This link turns on a welding robot's base and carries its shoulder. Datum: waist axis at the base's underside; x right, y forward, z up.

- Waist reducer: seats from below at z = 212, 160 mm pilot, eight M8 on a 175 mm circle. Its motor stands above on a separate flange with a 134 mm boss.
- Shoulder axis: along x at y 160, z 453. An identical reducer seats at x = 50, facing right. Its motor seats at x = -40 from the left, with a 95 mm pilot and four M8 on 115 mm.
- The lower arm swings right of x = 97, from 90° back to 150° forward of upright. Rubber buffers, 30 mm across with M8 studs, stop it just beyond.
- A hinged pin under the rim, at radius 168, must stop the waist against the base.
- A 13 mm cable bundle rises at x -122, y 0, and a 10 mm branch crosses to the right below the shoulder.
- Peak shoulder torque: 1,400 N m.
- 200 a year.

Two bearing seats at right angles, a motor boss and two stops in one stiff piece call for a casting. Ductile iron in sand suits 200 a year, and both reducer seats are bored after casting.

A 46 mm plate carries the waist. From it rises one upright, 48 mm thick, with the shoulder reducer on its right and the motor boss on its left. The cable crosses through a 44 mm bore at z = 284. Beside that bore 91 mm of upright remain, and alone they take 1,400 N m at 1,400,000 / (48 × 91² / 6) = 21 MPa.

The buffers stand under the arm, between x = 104 and 162, where they meet it directly. The front seat leans back so that the arm lands on it squarely. Six 56 mm pockets lighten the plate from below. A 62 by 17 mm pocket under the rim holds the waist's stop pin and lets it swing both ways.

CAD program (FreeCAD, mm):

```python
"""Turret."""

import math

import FreeCAD as App
import Part
from FreeCAD import Vector

STOCK = 3  # machining allowance on castings
DRAFT = 1.2  # degrees
LEAD = 0.5  # lead-in chamfer
CAST_ROUND = 2
ZERO_PIN, ZERO_NOTCH = 6, (4, 14, 3)  # at an axis' zero a gauge pin enters a hole, or a blade a notch (wide, long, deep), in both links
PITCH = {3: 0.5, 4: 0.7, 5: 0.8, 6: 1, 8: 1.25, 10: 1.5, 12: 1.75, 16: 2}
SINK = {3: 6.5, 4: 8, 5: 10, 6: 11, 8: 15, 10: 18, 12: 20, 16: 30}  # counterbores and spot faces
SHOULDER_OUT, SHOULDER_UP = 160, 453
ARM_SIDE = 100  # the lower arm's seats, to the right of the waist axis
MOTOR_PILOT, MOTOR_CIRCLE = 95, 115
REDUCER_FLANGE, REDUCER_PILOT, REDUCER_BACK, REDUCER_OUT, REDUCER_CIRCLE = 190, 160, 20, 50, 175
CASE_SCREWS = 8
SHOULDER_MOTOR_BACK = 90
PILOT_RECESS = (4.4, 1.15)
CLIP_WALL = 2
WAIST_ZERO_AT = (0, -161)
LOOP_R = 122
TURRET_CLIP_ANGLE = 135
TURRET_R, TURRET_UNDER, TURRET_TOP = 205, 212, 258
TURRET_TRIM = [(-95, -210), (-172, -70, 25), (-172, 70, 25), (-95, 210), (76, 210), (88, 165, 8), (260, 165), (260, -210)]  # the plate is cut back on the left, and under the lower arm
TURRET_POCKETS = (56, 132, (215, 250, 285, 320, 355, 115))  # lightening from below: diameter, radius, angles
LUG = [(120, -24), (243, -24, 8), (243, 70, 8), (120, 70)]
LUG_RIBS, LUG_RIB = ((-18, -2), (14, 34), (46, 60)), [(96, 250), (96, 305), (130, 305), (238, 260), (238, 250)]
UPRIGHT_X, UPRIGHT_R, UPRIGHT_TOE = (24, 72), 104, 188
MOTOR_BOSS_D = 140
STOP_X, STOP_Y, STOP_TOP = (104, 162), (24, 156), 345  # carries both shoulder buffers and the cable
STOP_POST_Y, STOP_POST_TOP = 65, 362
STOP_CHANNEL_X = 135
CROSSING, CROSSING_D = (90, 284), 44  # the cable's way through upright and stop
RISER_D = 36
BUFFER_THREAD = 8
FRONT_BUFFER_AT, FRONT_BUFFER_RISE = (120, 145.4, 303.7), 28  # its seat leans back, square to the lower arm 2 degrees past its range
STOP_PIVOT = (168, 241)
STOP_POCKET = (62, 17, 40)
PIVOT_DOWEL, PIVOT_LEVEL = (6, 50), 196  # the stop pin swings on it; its outer end
STOP_COVER_SCREWS = [(46, 325), (46, 348)]
GUARD_SCREWS = [(-112, -54), (-112, -32)]
ADAPTER = (134, 8, 147)  # waist motor flange: boss, rim thickness, screw circle
OIL_PLUG = (10, 15)  # thread, head
DRAIN_DROP = 68  # of the shoulder's drain plug below its axis


def point(axis, level, u=0, v=0):
    return Vector(*{"X": (level, u, v), "Y": (u, level, v), "Z": (u, v, level)}[axis[-1]])


def sign(way):
    return -1 if way[0] == "-" else 1


def toward(way):
    return point(way, sign(way))


def seat(way, level, at=(0, 0)):
    """The place of a part whose own z points that way; its own x lies along u."""
    across, out = point(way, 0, 1), toward(way)
    return App.Placement(point(way, level, *at), App.Rotation(across, out.cross(across), out, "ZXY"))


def polar(radius, angle, about=(0, 0)):
    return about[0] + radius * math.cos(math.radians(angle)), about[1] + radius * math.sin(math.radians(angle))


def ring(diameter, count, first=0, about=(0, 0)):
    return [polar(diameter / 2, first + 360 * k / count, about) for k in range(count)]


def inward(a, b):
    """The normal of a side from a to b, with the outline on its left."""
    return Vector(a[1] - b[1], b[0] - a[0], 0).normalize()


def rounded(corners):
    """An outline's corners, counterclockwise: centre, radius (negative in a hollow), and the inward normals of the sides before and after."""
    turning = sum(a[0] * b[1] - a[1] * b[0] for a, b in zip(corners, corners[1:] + corners[:1]))
    corners = corners[::1 if turning > 0 else -1]
    rounds = []
    for k, corner in enumerate(corners):
        before = inward(corners[k - 1], corner)
        after = inward(corner, corners[(k + 1) % len(corners)])
        radius = corner[2] if len(corner) > 2 else 0
        if before.cross(after).z < 0:
            radius = -radius
        centre = Vector(corner[0], corner[1], 0) + (before + after) * (radius / (1 + before.dot(after)))
        rounds.append((centre, radius, before, after))
    return rounds


def rim(rounds, inset=0, level=0):
    """The edges of an outline, drawn in by an inset."""
    bends = []
    for centre, radius, before, after in rounds:
        if radius:
            bend = [centre - n * (radius - inset) for n in (before, (before + after).normalize(), after)]
        else:
            bend = [centre + (before + after) * (inset / (1 + before.dot(after)))]
        bends.append([p + Vector(0, 0, level) for p in bend])
    edges = []
    for bend, following in zip(bends, bends[1:] + bends[:1]):
        if len(bend) == 3:
            edges.append(Part.Arc(*bend).toShape())
        if bend[-1].distanceToPoint(following[0]) > 1e-6:
            edges.append(Part.makeLine(bend[-1], following[0]))
    return edges


def outline(corners):
    return Part.Face(Part.Wire(rim(rounded(corners))))


def oblong(us, vs, radius=0):
    return [(us[0], vs[0], radius), (us[1], vs[0], radius), (us[1], vs[1], radius), (us[0], vs[1], radius)]


def slab(start, end, rounds, draft, edge=0):
    """Raises an outline along z, with draft, and rounds the far edge."""
    low = rim(rounds, 0, start)
    high = rim(rounds, (end - start) * math.tan(math.radians(draft)), end)
    faces = [Part.Face(Part.Wire(low)), Part.Face(Part.Wire(high))]
    for a, b in zip(low, high):
        a0, b0 = a.Vertexes[0].Point, b.Vertexes[0].Point
        if isinstance(a.Curve, Part.Circle):
            angle = math.degrees(a.LastParameter - a.FirstParameter)
            faces.append(Part.makeLine(a0, b0).revolve(a.Curve.Center, a.Curve.Axis, angle))
        else:
            a1, b1 = a.Vertexes[1].Point, b.Vertexes[1].Point
            faces.append(Part.Face(Part.makePolygon([a0, a1, b1, b0, a0])))
    shell = Part.Shell(faces)
    if shell.Volume < 0:  # its faces look inward
        shell.reverse()
    solid = Part.Solid(shell)
    if edge:
        solid = solid.makeFillet(edge, [e for e in solid.Edges if e.CenterOfMass.z > end - 0.01])
    return solid


def spun(corners, at):
    """Revolves an outline of (radius, place along the x axis)."""
    face = outline([(c[1], c[0], *c[2:]) for c in corners])
    return face.revolve(Vector(0, 0, 0), Vector(1, 0, 0), 360).translated(point("X", 0, *at))


def turned(way, level, spots, corners):
    """Holes of a (radius, height) contour."""
    corners = [(0, 0), *corners, (0, 0)]
    face = Part.Face(Part.makePolygon([Vector(r, 0, z) for r, z in corners]))
    hole = face.revolve(Vector(0, 0, 0), Vector(0, 0, 1), 360)
    return [hole.transformed(seat(way, level, spot).toMatrix()) for spot in spots]


def floor(radius, core, depth, more, through):
    if through:
        return [(radius, -depth), (0, -depth)]
    return [(radius, -depth), (core, -depth), (core, -depth - more), (0, -depth - more - core * math.tan(math.radians(20)))]


def faced(level):
    return [Part.makeBox(6000, 6000, 10 * STOCK, Vector(-3000, -3000, level - 10 * STOCK))]


def tapped(way, level, spots, size, depth, through=False):
    r = size / 2
    return turned(way, level, spots, [(r, 0), *floor(r, r - PITCH[size] / 2, depth, 2 * PITCH[size], through)])


def reamed(way, level, spots, diameter, depth, through=False):
    r = diameter / 2
    return turned(way, level, spots, [(r + LEAD, 0), (r, -LEAD), *floor(r, r - 0.1, depth, 1, through)])


def milled(way, level, spots, size, depth):
    """A pocket: size is a diameter, or (along u, along v, corner radius)."""
    if isinstance(size, tuple):
        long, wide, radius = size
        pocket = outline(oblong((-long / 2, long / 2), (-wide / 2, wide / 2), radius)).extrude(Vector(0, 0, -depth))
        return [pocket.transformed(seat(way, level, spot).toMatrix()) for spot in spots]
    return turned(way, level, spots, [(size / 2, 0), (size / 2, -depth), (0, -depth)])


def sunk(way, floor_level, spots, diameter, depth):
    """A counterbore or spot face, given by its floor."""
    return milled(way, floor_level + sign(way) * depth, spots, diameter, depth)


def bored(way, level, at, diameter, depth):
    """An H7 seat with a lead-in chamfer."""
    r = diameter / 2
    return turned(way, level, [at], [(r + LEAD, 0), (r, -LEAD), (r, -depth), (0, -depth)])


def notched(way, level, spot):
    wide, long, deep = ZERO_NOTCH
    return milled(way, level, [spot], (wide, long, 0.45 * wide), deep)


def motor_holes(about=(0, 0)):
    return ring(MOTOR_CIRCLE, 4, 45, about)


def case_holes(about=(0, 0)):
    return ring(REDUCER_CIRCLE, CASE_SCREWS, 180 / CASE_SCREWS, about)


def clip_eye(bundle):
    """The middle of a P-clip's eye, out from its screw."""
    return bundle / 2 + CLIP_WALL + 6


MAIN_BUNDLE = 13
ARM_BUNDLE = 10


def ring_recess(way, level, at, pilot):
    return milled(way, level, [at], pilot + PILOT_RECESS[0], PILOT_RECESS[1])


SHOULDER_AT = (SHOULDER_OUT, SHOULDER_UP)
SHOULDER_SEAT = ARM_SIDE - REDUCER_OUT
SHOULDER_MOTOR_FACE = SHOULDER_SEAT - SHOULDER_MOTOR_BACK
ADAPTER_LEVEL = TURRET_UNDER + REDUCER_BACK + 1
ADAPTER_HOLES = ring(ADAPTER[2], 4)
TURRET_CLIP_SPOT = polar(LOOP_R + clip_eye(MAIN_BUNDLE), TURRET_CLIP_ANGLE)
STOP_CLIP_LEAN = -25
STOP_CLIP_SPOT = polar(-clip_eye(ARM_BUNDLE), STOP_CLIP_LEAN, polar(-138, 90 + STOP_CLIP_LEAN, SHOULDER_AT))
POCKET_SPOTS = [polar(TURRET_POCKETS[1], angle) for angle in TURRET_POCKETS[2]]
REAR_BUFFER_AT = (sum(STOP_X) / 2, (STOP_Y[0] + STOP_POST_Y) / 2)
SHOULDER_OIL_AT = (-12, SHOULDER_UP)
SHOULDER_OIL_LEVEL = SHOULDER_OUT + MOTOR_BOSS_D / 2 - 3
SHOULDER_DRAIN_AT, SHOULDER_DRAIN_LEVEL = (SHOULDER_OUT, SHOULDER_UP - DRAIN_DROP), SHOULDER_SEAT - REDUCER_BACK - 15
FRONT_BUFFER = App.Placement(Vector(*FRONT_BUFFER_AT), App.Rotation(Vector(1, 0, 0), FRONT_BUFFER_RISE - 90))
BUFFER_TAP = tapped("+Z", 0, [(0, 0)], BUFFER_THREAD, 15)
PIVOT_AT = (0, STOP_PIVOT[1])
TURRET_CUTS = [
    faced(TURRET_UNDER),
    bored("-Z", TURRET_UNDER, (0, 0), REDUCER_PILOT, ADAPTER_LEVEL + ADAPTER[1] - TURRET_UNDER),
    milled("-Z", ADAPTER_LEVEL + ADAPTER[1], [(0, 0)], ADAPTER[0] + 0.3, 23),
    ring_recess("-Z", ADAPTER_LEVEL + ADAPTER[1], (0, 0), ADAPTER[0]),
    tapped("-Z", TURRET_UNDER, case_holes(), 8, 18),
    reamed("-Z", TURRET_UNDER, [WAIST_ZERO_AT], ZERO_PIN, TURRET_TOP - TURRET_UNDER, True),
    milled("-Z", TURRET_UNDER, [(0, STOP_PIVOT[0])], (*STOP_POCKET[:2], STOP_POCKET[1] / 2 - 0.2), STOP_POCKET[2]),
    tapped("-Z", ADAPTER_LEVEL + ADAPTER[1], ADAPTER_HOLES, 5, 11),
    tapped("-Z", TURRET_UNDER, [TURRET_CLIP_SPOT], 5, 11),
    milled("+X", UPRIGHT_X[1] + 2 * STOCK, [SHOULDER_AT], REDUCER_FLANGE + 2, UPRIGHT_X[1] + 2 * STOCK - SHOULDER_SEAT),
    bored("+X", SHOULDER_SEAT, SHOULDER_AT, REDUCER_PILOT, REDUCER_BACK + 1),
    tapped("+X", SHOULDER_SEAT, case_holes(SHOULDER_AT), 8, 18),
    sunk("+X", UPRIGHT_X[0] - 20, [CROSSING], CROSSING_D, STOP_X[1] - UPRIGHT_X[0] + 20),
    notched("+X", UPRIGHT_X[1], (SHOULDER_OUT, SHOULDER_UP + UPRIGHT_R)),
    sunk("+X", STOP_CHANNEL_X, [polar(6, STOP_CLIP_LEAN, STOP_CLIP_SPOT)], 36, 6),
    tapped("+X", STOP_CHANNEL_X, [STOP_CLIP_SPOT], 5, 11),
    milled("+X", STOP_X[1] + 2, [(46, 339)], (60, 62, 10), 4),
    tapped("+X", STOP_X[1] - 2, STOP_COVER_SCREWS, 5, 11),
    milled("-X", SHOULDER_MOTOR_FACE - STOCK, [SHOULDER_AT], MOTOR_BOSS_D + 4, STOCK),
    bored("-X", SHOULDER_MOTOR_FACE, SHOULDER_AT, MOTOR_PILOT, 6),
    ring_recess("-X", SHOULDER_MOTOR_FACE, SHOULDER_AT, MOTOR_PILOT),
    tapped("-X", SHOULDER_MOTOR_FACE, motor_holes(SHOULDER_AT), 8, 16),
    milled("-X", SHOULDER_MOTOR_FACE, [SHOULDER_DRAIN_AT], 22, SHOULDER_DRAIN_LEVEL - SHOULDER_MOTOR_FACE),
    tapped("-X", SHOULDER_DRAIN_LEVEL, [SHOULDER_DRAIN_AT], OIL_PLUG[0], 15, True),
    sunk("+Y", SHOULDER_OIL_LEVEL, [SHOULDER_OIL_AT], OIL_PLUG[1] + 3, 4),
    tapped("+Y", SHOULDER_OIL_LEVEL, [SHOULDER_OIL_AT], OIL_PLUG[0], 24, True),
    sunk("+Y", PIVOT_LEVEL, [PIVOT_AT], SINK[10], TURRET_R - PIVOT_LEVEL),
    reamed("+Y", PIVOT_LEVEL, [PIVOT_AT], *PIVOT_DOWEL),
]
TURRET_HOLES = [
    tapped("+Z", STOP_POST_TOP, [REAR_BUFFER_AT], BUFFER_THREAD, 15),
    tapped("+Z", TURRET_TOP, GUARD_SCREWS, 5, 11),
]


def rim_centre(corner, side, radius, way):
    """The middle of a round between the plate's rim and a side of a corner, at the side's start (-1) or end (1)."""
    rise = corner[0].dot(side) - corner[1] + radius
    along = math.sqrt((TURRET_R - radius) ** 2 - rise ** 2)
    return side * rise + Vector(side.y, -side.x, 0) * (way * along)


def turret_plan():
    """The rounded corners of the plate, and the arcs of its rim between them."""
    hollow, upper, lower = [corner for corner in rounded(TURRET_TRIM) if corner[1]]
    trims = []
    for corners, radius in (([hollow], 8), ([upper, lower], 25)):
        first, last = corners[0][2], corners[-1][3]
        start = rim_centre(corners[0], first, radius, -1)
        end = rim_centre(corners[-1], last, radius, 1)
        trims.append([(start, radius, (start * -1).normalize(), first), *corners, (end, radius, last, (end * -1).normalize())])
    right, left = trims
    centre = Vector(0, 0, 0)
    return [*right, (centre, TURRET_R, right[-1][3], left[0][2]), *left, (centre, TURRET_R, left[-1][3], right[0][2])]


def turret_body():
    under = TURRET_UNDER - STOCK
    stop = slab(TURRET_TOP - 10, STOP_TOP, rounded(oblong((STOP_X[0] - 2, STOP_CHANNEL_X + STOCK), (STOP_Y[0] + 10, STOP_Y[1]), 8)), DRAFT, 3)
    stop = stop.cut(Part.makeBox(600, 600, 300, Vector(-300, -300, 0)).transformed(FRONT_BUFFER.toMatrix()))

    heel, toe = [point("X", UPRIGHT_X[0], y, TURRET_TOP - 10) for y in (SHOULDER_OUT - UPRIGHT_R, UPRIGHT_TOE)]
    front, top, back = [point("X", UPRIGHT_X[0], *polar(UPRIGHT_R, angle, SHOULDER_AT)) for angle in (-22.5, 90, 180)]
    side = Part.Wire([Part.makeLine(heel, toe), Part.makeLine(toe, front), Part.Arc(front, top, back).toShape(), Part.makeLine(back, heel)])
    upright = Part.Face(side).extrude(Vector(UPRIGHT_X[1] - UPRIGHT_X[0], 0, 0))
    upright = upright.makeFillet(CAST_ROUND, [e for e in upright.Edges if abs(e.CenterOfMass.x - sum(UPRIGHT_X) / 2) > 1])

    body = slab(under, TURRET_TOP, turret_plan(), DRAFT, 5)
    pieces = [slab(under, TURRET_TOP - 2, rounded(LUG), DRAFT, 4)]
    for span in LUG_RIBS:
        rib = slab(LUG_RIB[0][1], LUG_RIB[1][1] + 1, rounded(oblong((LUG_RIB[0][0], LUG_RIB[-1][0]), span, 4)), 2)
        shape = Part.Face(Part.makePolygon([point("Y", span[0], x, z) for x, z in LUG_RIB + LUG_RIB[:1]]))
        pieces.append(rib.common(shape.extrude(Vector(0, span[1] - span[0], 0))))
    pieces.append(upright)
    pieces.append(spun([(0, SHOULDER_MOTOR_FACE - STOCK), (MOTOR_BOSS_D / 2, SHOULDER_MOTOR_FACE - STOCK), (MOTOR_BOSS_D / 2, 12, 8), (UPRIGHT_R - 8, 16, 6), (UPRIGHT_R - 4, 30), (0, 30)], SHOULDER_AT))
    pieces.append(slab(TURRET_TOP - 10, STOP_POST_TOP, rounded(oblong((STOP_X[0], STOP_X[1] + 2), (STOP_Y[0], STOP_POST_Y), 8)), DRAFT, 3))
    pieces.append(stop)
    for piece in pieces:
        body = body.fuse(piece)
    body = body.removeSplitter()

    high = TURRET_TOP - under
    for diameter, x in ((RISER_D + 4, -LOOP_R), (ADAPTER[0] - 14, 0)):
        r = diameter / 2
        body = body.cut(Part.makeCone(r - high * math.tan(math.radians(2)), r, high, Vector(x, 0, under)))
    return body


def turret_room():
    start, step = SHOULDER_MOTOR_FACE - STOCK, SHOULDER_SEAT - REDUCER_BACK + 2
    motor, pilot, flange = [d / 2 - STOCK for d in (MOTOR_PILOT, REDUCER_PILOT, REDUCER_FLANGE)]
    room = [spun([(0, start), (motor, start), (motor, step), (pilot, step), (pilot, SHOULDER_SEAT + STOCK),
                  (flange, SHOULDER_SEAT + STOCK), (flange, UPRIGHT_X[1]), (0, UPRIGHT_X[1])], SHOULDER_AT)]
    under, top = TURRET_UNDER - STOCK, TURRET_TOP - 16
    r = TURRET_POCKETS[0] / 2
    for x, y in POCKET_SPOTS:
        pocket = Part.makeCone(r, r - (top - under) * math.tan(math.radians(3)), top - under, Vector(x, y, under))
        room.append(pocket.makeFillet(6, [e for e in pocket.Edges if e.CenterOfMass.z > top - 0.01]))
    return room


part = turret_body().cut(turret_room())
for cut in TURRET_CUTS + TURRET_HOLES:
    part = part.cut(cut)
part = part.cut(BUFFER_TAP[0].transformed(FRONT_BUFFER.toMatrix()))

result = part.removeSplitter()
Part.show(result)
```
